Rear half of a toy robot's left shoulder. It turns with the drive and holds the arm, which a child can spread sideways from 0 to 45°.

- Datum: the arm's spread pivot, a fore-and-aft axis crossing the shoulder's axis. The halves meet on the plane through the shoulder's axis.
- Torso wall: 1.6 mm thick, outer face 16.5 mm inward, hole 18.3 mm.
- Drive rod: 4 mm square, on the shoulder's axis, reaching to 19 mm inward; 0.09 N m.
- Torso stops: ribs just behind the wall, inner edges about 12.4 mm from the shoulder's axis. They must end a forced turn before the lamp leads are wound up.
- Arm: 20 mm thick and hollow, bored 8.55 mm in its rear wall and 6 mm in its front one; a slot 12 mm below the pivot, 12.5 mm wide, is there for its stops.
- Friction ring: 8 x 2.5 mm, on the arm's rear face.
- Front half: 5.4 mm screw post at the pivot, ending 2 mm behind the parting, for a 2.6 x 8 mm screw with a 4.9 mm head, put in from behind; a 2.2 mm locating pin, 20.2 mm above the pivot and 0.5 mm inward.
- Two 0.7 mm lamp leads pass from torso to arm.
- 100,000 a year.

Everything here turns on two crossing axes, so the half is drawn off the plane that holds the shoulder's axis. It is ABS, moulded without slides.

**Shoulder axis.** An 18 mm hub runs in the torso's hole, and a 23 mm flange behind the wall keeps it in. The rod's square socket is split corner to corner, so each half has a plain V that leaves the tool. At 3.94 mm it grips the 4 mm rod. Half of a tooth, reaching 15 mm from the axis, meets the torso's rear rib and ends a forced turn backward; the front half has the other flank, which ends one forward.

**Spread axis.** An 8 mm boss is both pivot and screw well, and a socket in its end centres the front post. Round it a 12.2 mm seat leaves the ring 2 mm, a 20% squeeze, which gives the friction. A 3.2 mm peg, 12 mm from the pivot, enters the arm's slot and ends the spread.

A small notch in the hub passes the leads.

The model, in CadQuery:

```python
"""Rear half of the left shoulder cap.

The origin is the arm's spread pivot; x points outward, y up and z forward, so the finished half lies on -z.
It is drawn as the right shoulder's half, on +z, and mirrored at the end.
"""

import math
import cadquery as cq

WALL = 1.6
DRAFT = 0.035
RIB_DRAFT = 0.011
SHUT_OFF = 0.055
SINK = 0.5  # a room reaches this far past its parting
CLEAR = 2.9
BOSS = 5.4
WELL = 5.3
WELL_BOSS = 8.0
FLOOR = 1.8
SPIGOT = 1.2
TALL = 70
DOWEL, DOWEL_BOSS = 2.2, 4.4  # pins and sockets that keep the rims of two halves in line


def blends(lines, radii, closed):
    """The straights and corner rounds of a run of points, each as its poles (point, next point, share of the way)."""
    count = len(radii)
    cuts = []
    for i in range(count if closed else count - 1):
        j = (i + 1) % count
        long = max((line[j] - line[i]).Length for line in lines)
        a, b = radii[i] / long, radii[j] / long
        cuts.append((a / (a + b), b / (a + b)) if a + b > 0.9 else (a, b))
    runs = []
    for i, (a, b) in enumerate(cuts):
        j = (i + 1) % count
        if a + b < 0.95:
            runs.append([(i, j, a), (i, j, 1 - b)])
        if b:
            runs.append([(i, j, 1 - b), (j, j, 0), (j, (j + 1) % count, cuts[j][0])])
    return runs


def mitre(normals, depth):
    """The shift that takes a corner point in by depth from each of its faces."""
    mean = sum(normals, cq.Vector()).normalized()
    units = (cq.Vector(1, 0, 0), cq.Vector(0, 1, 0), cq.Vector(0, 0, 1))
    rows = [sum((n * n.toTuple()[k] for n in normals), unit * 0.03) for k, unit in enumerate(units)]
    want = (sum(normals, mean * 0.03) * -depth).toTuple()
    duals = [rows[(k + 1) % 3].cross(rows[(k + 2) % 3]) for k in range(3)]
    return sum((d * w for d, w in zip(duals, want)), cq.Vector()) * (1 / rows[0].dot(duals[0]))


def set_in(cage, depth):
    """The cage moved in by depth. Its top stays flat, and its rim goes past the parting by SINK."""
    count, last = len(cage[0]), len(cage) - 1
    moved = []
    for k, line in enumerate(cage):
        moved.append([])
        for i, p in enumerate(line):
            across = [(line[(i + s) % count] - p) * s for s in (-1, 1)]
            along = [(cage[k + s][i] - p) * s for s in (-1, 1) if 0 <= k + s <= last]
            normals = [a.cross(b).normalized() for a in across for b in along]
            shift = mitre(normals + [cq.Vector(0, 0, 1)] * (2 if k == last else 0), depth)
            if k == 0:
                shift = cq.Vector(shift.x, shift.y, -SINK)
            elif k == last:
                shift = cq.Vector(shift.x, shift.y, -depth)
            moved[-1].append(p + shift)
    return moved


def lidded(cage):
    """The cage with one more ring, halfway in on its flat top."""
    centre = sum(cage[-1], cq.Vector()) * (1 / len(cage[-1]))
    return cage + [[(p + centre) * 0.5 for p in cage[-1]]]


def curve(poles):
    return cq.Edge.makeBezier(list(poles))


def ring(rows):
    """The closed wire of a run of curves, each given by its poles."""
    return cq.Wire.assembleEdges([curve(row) for row in rows])


def belt(patches, steps=8):
    """The faces of one band around a body: ruled where it is straight, lofted where it rounds an edge."""
    if len(patches[0]) == 2:
        return [cq.Face.makeRuledSurface(curve(low), curve(high)) for low, high in patches]
    sections = []
    for k in range(steps + 1):
        t = k / steps
        sections.append(ring([[a * (1 - t) ** 2 + b * (2 * t * (1 - t)) + c * t**2 for a, b, c in zip(*patch)] for patch in patches]))
    # the loft's flat ends are left out
    return [face.copy() for face in cq.Solid.makeLoft(sections).Faces() if face.geomType() != "PLANE"]


def enclosed(faces):
    """The solid inside a closed set of faces."""
    return cq.Workplane(obj=cq.Solid.makeSolid(cq.Shell.makeShell(faces)))


def mound(rings, radii, depth=0.0):
    """A body of outlines stacked on the parting, with curved patches over its rounded edges. rings: (height, edge radius,
    outline), anticlockwise; radii: of the outlines' corners. depth: how far it is set in."""
    cage = [[cq.Vector(x, y, z) for x, y in outline] for z, _, outline in rings]
    edges = [r for _, r, _ in rings] + [0]
    rounds = blends(cage, radii, True)
    bands = blends(list(zip(*lidded(cage))), edges, False)
    bands = [b for b in bands if not (len(b) == 2 and b[0][1] == len(edges) - 1)]
    lines = lidded(set_in(cage, depth) if depth else cage)

    def mix(points, run):
        return [points[i] + (points[j] - points[i]) * f for i, j, f in run]

    grid = []
    for band in bands:
        levels = list(zip(*[mix(column, band) for column in zip(*lines)]))
        grid.append([[mix(level, run) for level in levels] for run in rounds])
    faces = [face for band in grid for face in belt(band)]
    for band, k in ((grid[0], 0), (grid[-1], -1)):
        faces.append(cq.Face.makeFromWires(ring([patch[k] for patch in band])))
    return enclosed(faces)


def inset(outline, depth):
    """The outline with each side moved in by depth."""
    points, moved = [cq.Vector(x, y, 0) for x, y in outline], []
    for before, p, after in zip(points[-1:] + points, points, points[1:] + points[:1]):
        m, n = (cq.Vector(-d.y, d.x, 0).normalized() for d in (p - before, after - p))
        moved.append((p + (m + n) * (depth / (1 + m.dot(n)))).toTuple()[:2])
    return moved


def oblong(x0, x1, y0, y1):
    return [(x0, y0), (x1, y0), (x1, y1), (x0, y1)]


def plateau(outline, z0, z1, slope=DRAFT):
    """A drafted pad on an outline, from z0 to z1; it narrows toward z1 by slope."""
    top = inset(outline, slope * (z1 - z0))
    low, high = ([cq.Vector(x, y, z) for x, y in points] for points, z in ((outline, z0), (top, z1)))
    flanks = [[low[i - 1], low[i], high[i], high[i - 1]] for i in range(len(low))]
    return enclosed([cq.Face.makeFromWires(cq.Wire.makePolygon(corners, close=True)) for corners in (low, high, *flanks)])


def turned(profile, at=(0, 0, 0)):
    """A body of revolution about z from (radius, height) points."""
    plane = cq.Plane(origin=at, xDir=(0.6, 0.8, 0), normal=(0.8, -0.6, 0))
    return cq.Workplane(plane).polyline(profile).close().revolve(360, (0, 0, 0), (0, 1, 0))


def lathed(profile):
    """A body of revolution that lies in the parting, along x."""
    return turned(profile).rotate((0, 0, 0), (0, 1, 0), 90)


def beyond():
    """All that lies on the other side of the half's parting."""
    return cq.Workplane("XY").box(200, 200, 100).translate((0, 0, -50))


def column(at, d, tip):
    """A post that hangs from the wall and is d thick at its tip."""
    return cq.Workplane(obj=cq.Solid.makeCone(d / 2, d / 2 + RIB_DRAFT * TALL, TALL, cq.Vector(*at, tip), cq.Vector(0, 0, 1)))


def well(place):
    """The well of a screw's head, its hole, and the socket that centres the boss of the other half."""
    seat = BOSS / 2 + 0.12
    profile = [(0, -SPIGOT - 0.05), (seat + 0.35, -SPIGOT - 0.05), (seat, -SPIGOT + 0.3), (seat, 0), (CLEAR / 2, 0), (CLEAR / 2, FLOOR), (WELL / 2, FLOOR)]
    return turned(profile + [(WELL / 2 + RIB_DRAFT * TALL, FLOOR + TALL), (0, FLOOR + TALL)], place)


def pilot(place, deep, d, slope=0.0095):
    """A cored hole with a lead-in."""
    return turned([(0, -0.05), (d / 2 + 0.35, -0.05), (d / 2, 0.3), (d / 2 - slope * deep, deep), (0, deep)], place)


def roof(body, at):
    """The height of a body over a point."""
    line = cq.Edge.makeLine(cq.Vector(*at, 0), cq.Vector(*at, TALL))
    return max(v.Z for v in line.intersect(body.val()).Vertices())


def notch(outline, high, slope=DRAFT):
    """A window that is open to the parting."""
    return plateau(inset(outline, -slope * 12), -12, high, slope)


ROD_FIT = 3.94

FLANK, HUB, HUB_FLANGE, HUB_END, SOCKET_FLOOR = -16.5, 18, 23, -25.3, -19  # the torso's side, and the cap's hub in it
SPREAD, SPREAD_PEG, SPREAD_PEG_D = 45, 12, 3.2  # a stop peg in each half, under the pivot
ARM_HALF = 10
RING_GAP = 2
RING_SEAT = 12.2
CAP = [(-16, -25), (-8, -25.5), (16.5, -16), (22.8, -6), (21, 13), (5, 25.2), (-16, 20.5)]
CAP_FACE = [(-15.4, -23), (-8.5, -23.5), (14, -13.5), (18.5, -5.5), (17, 11), (3, 19.5), (-15.4, 16.5)]
CAP_PLATE = [(-15.2, -23.4), (-9, -24), (14.6, -11), (15, 11), (-15.2, 15.3)]
CAP_SCREW, CAP_DOWEL = (0, 0, 2), (-0.5, 20.2)
CAP_TOOTH = 15
CAP_TOOTH_WIDE = 3.4
TOOTH_TIP = 2.6
TOOTH_TAPER = 17


def rod_socket():
    """The socket of a square drive rod with its lead-in, from its mouth along x."""
    bore = cq.Workplane("YZ", origin=(HUB_END - 1, 0, 0)).polygon(4, ROD_FIT * math.sqrt(2)).extrude(SOCKET_FLOOR - HUB_END + 1)
    lead_in = cq.Workplane("YZ", origin=(HUB_END - 0.4, 0, 0)).polygon(4, (ROD_FIT + 1.6) * math.sqrt(2)).extrude(1, taper=45)
    return bore.union(lead_in)


def stop_tooth(reach, x0, x1):
    """A tooth on -y, for a flange that turns about x."""
    tip, root = TOOTH_TIP, TOOTH_TIP + (reach - 4) * math.tan(math.radians(TOOTH_TAPER))
    profile = [(-4, -root), (-reach, -tip), (-reach, tip), (-4, root)]
    return cq.Workplane("YZ", origin=(x0, 0, 0)).polyline(profile).close().extrude(x1 - x0)


def cap_body(depth=0.0):
    body = mound([(0, 0, CAP), (12, 3, inset(CAP, 0.42)), (16.6, 2, CAP_FACE)], [2, 3, 5, 5, 6, 4, 2], depth)
    r, end = HUB / 2 - depth, FLANK - 3.5 + depth * 1.4
    hub = lathed([(0, end), (r, end + 0.2), (r, FLANK + 3), (0, FLANK + 3)])
    if depth:
        plate = plateau(inset(CAP_PLATE, 1.6 + depth), 8, 19 - depth)
    else:
        rings = [(8, 0, inset(CAP_PLATE, 0.4)), (17.4, 0.6, inset(CAP_PLATE, 0.75)), (19, 0.6, inset(CAP_PLATE, 2.6))]
        plate = mound(rings, [1.5, 2.5, 2.5, 2.5, 1.5])
        hub = hub.cut(beyond())
    return body.union(plate).union(hub)


def cap_windows():
    slot = oblong(2, 34, -34, 10)
    return [
        notch(oblong(-11.6, 12, -34, -8), ARM_HALF + 0.4),
        mound([(-3, 0, inset(slot, -SHUT_OFF * (ARM_HALF + 3.4))), (ARM_HALF + 0.4, 6, slot)], [0] * 4),
        notch(oblong(FLANK - 5, FLANK, 5.3, 7.2), 1.3),
        rod_socket(),
    ]


def cap_half():
    room, wall = cap_body(WALL), FLANK - WALL - 0.3
    flange = [(0, HUB_END), (4.4, HUB_END + 0.3), (4.8, HUB_END + 0.8), (4.8, wall - 1.8), (HUB_FLANGE / 2, wall - 1.4), (HUB_FLANGE / 2, wall - 0.15), (5, wall + 0.25), (0, wall + 0.25)]
    tooth = stop_tooth(CAP_TOOTH, -30, 0).intersect(
        plateau(oblong(wall - 0.2 - CAP_TOOTH_WIDE, wall - 0.2, -20, 0), 0, 8, slope=RIB_DRAFT)
    )
    half = cap_body().union(lathed(flange).cut(beyond())).union(tooth)
    for tool in [room, *cap_windows()]:
        half = half.cut(tool)

    # bosses and ribs, ended in the middle of the wall
    rib = plateau(oblong(-4.55, 4.55, -SPREAD_PEG - 0.75, -SPREAD_PEG + 0.75), ARM_HALF + 0.3, ARM_HALF + 12.3, slope=-0.0095)
    stop = column((0, -SPREAD_PEG), SPREAD_PEG_D, ARM_HALF - 1.9).union(rib)
    inside = (
        column(CAP_SCREW[:2], WELL_BOSS, CAP_SCREW[2] - SPIGOT)
        .union(column(CAP_DOWEL, DOWEL_BOSS, 0.3))
        .union(column((0, 0), RING_SEAT, ARM_HALF - 0.1 + RING_GAP))
        .union(stop.rotate((0, 0, 0), (0, 0, 1), SPREAD / 2))
    )
    half = half.union(inside.intersect(cap_body(WALL / 2)))

    deep = min(roof(room, CAP_DOWEL) - 0.3 - 0.5, 25)
    return half.cut(well(CAP_SCREW)).cut(pilot((*CAP_DOWEL, 0.3), deep, DOWEL + 0.16))


result = cap_half().mirror("XY")
```
